- Passes the drive from a traction motor's pinion to the first reduction gear of a truck's wheel drive.
- Pinion: 17 teeth. Driven gear: 98 teeth. Both are module 1.25, 20° spur gears, 12 mm wide.
- Their axes are 115.625 mm apart, and the idler's axis lies on the line between, 32.5 mm from the pinion's.
- It turns on a fixed, hardened 12 mm pin, in a needle cup 18 mm outside and 12 mm long.
- Motor torque: 8 N m continuous, 16 N m peak, both directions. Pinion speed up to 2800 rpm.
- Greased, in a closed case. 40 a year.

The centre distance fixes the teeth: 2 x 32.5 / 1.25 - 17 = 35. What remains is to make them last.

At peak torque the tooth force is 16 / 0.0106 = 1.5 kN. Over 12 mm of width that bends a tooth with roughly 270 MPa. In an idler each tooth is pushed one way by the pinion and the other way by the driven gear, so the stress reverses every turn. I therefore use 16MnCr5, hobbed and case-hardened: hard flanks over a tough core. The width equals that of its partners, since more would not mesh.

Both tooth forces push the same way, which puts 3 kN on the bearing. The needle cup takes its roundness from its seat, so the bore is ground after hardening, to 17.985 mm for a light press. Between bore and tooth roots 11 mm of steel remains, and the blank stays a plain disc.

The teeth are cut 0.12 mm thin for backlash.

The part in FreeCAD (millimetres):

```python
"""Idler gear."""

import math
import FreeCAD as App
import Part
from FreeCAD import Vector

CUP_FIT = 0.015
FINE = 1.25
IDLER_T = 35
BACKLASH = 0.12
FAST_W = 12


def spin(half_section):
    profile = [Vector(r, 0, z) for r, z in half_section]
    face = Part.Face(Part.makePolygon(profile + profile[:1]))
    return face.revolve(Vector(0, 0, 0), Vector(0, 0, 1), 360)


def teeth(module, count, z0, z1):
    """A spur gear's body: 20 degree involute teeth, the first centred on x."""
    pitch = module * count / 2
    base, tip, root = pitch * math.cos(math.radians(20)), pitch + module, pitch - 1.25 * module

    def involute(r):
        a = math.acos(min(base / r, 1))
        return math.tan(a) - a

    def half(r):
        return (math.pi * module / 2 - BACKLASH) / (2 * pitch) + involute(pitch) - involute(r)

    def at(r, side, k):
        angle = k * math.tau / count + side * half(r)
        return Vector(r * math.cos(angle), r * math.sin(angle), z0)

    radii = [max(base, root), pitch, tip]
    edges = []
    for k in range(count):
        if base > root:
            edges.append(Part.makeLine(at(root, -1, k), at(base, -1, k)))
        edges.append(Part.Arc(*[at(r, -1, k) for r in radii]).toShape())
        edges.append(Part.makeLine(at(tip, -1, k), at(tip, 1, k)))
        edges.append(Part.Arc(*[at(r, 1, k) for r in reversed(radii)]).toShape())
        if base > root:
            edges.append(Part.makeLine(at(base, 1, k), at(root, 1, k)))
        edges.append(Part.makeLine(at(root, 1, k), at(root, -1, (k + 1) % count)))
    return Part.Face(Part.Wire(edges)).extrude(Vector(0, 0, z1 - z0))


CUP_SEAT = 18 - CUP_FIT

bore, width = CUP_SEAT, FAST_W
part = teeth(FINE, IDLER_T, 0, width)
part = part.cut(spin([(0, 0), (bore / 2 + 0.3, 0), (bore / 2, 0.3), (bore / 2, width - 0.3), (bore / 2 + 0.3, width), (0, width)]))

result = part
Part.show(result)
```
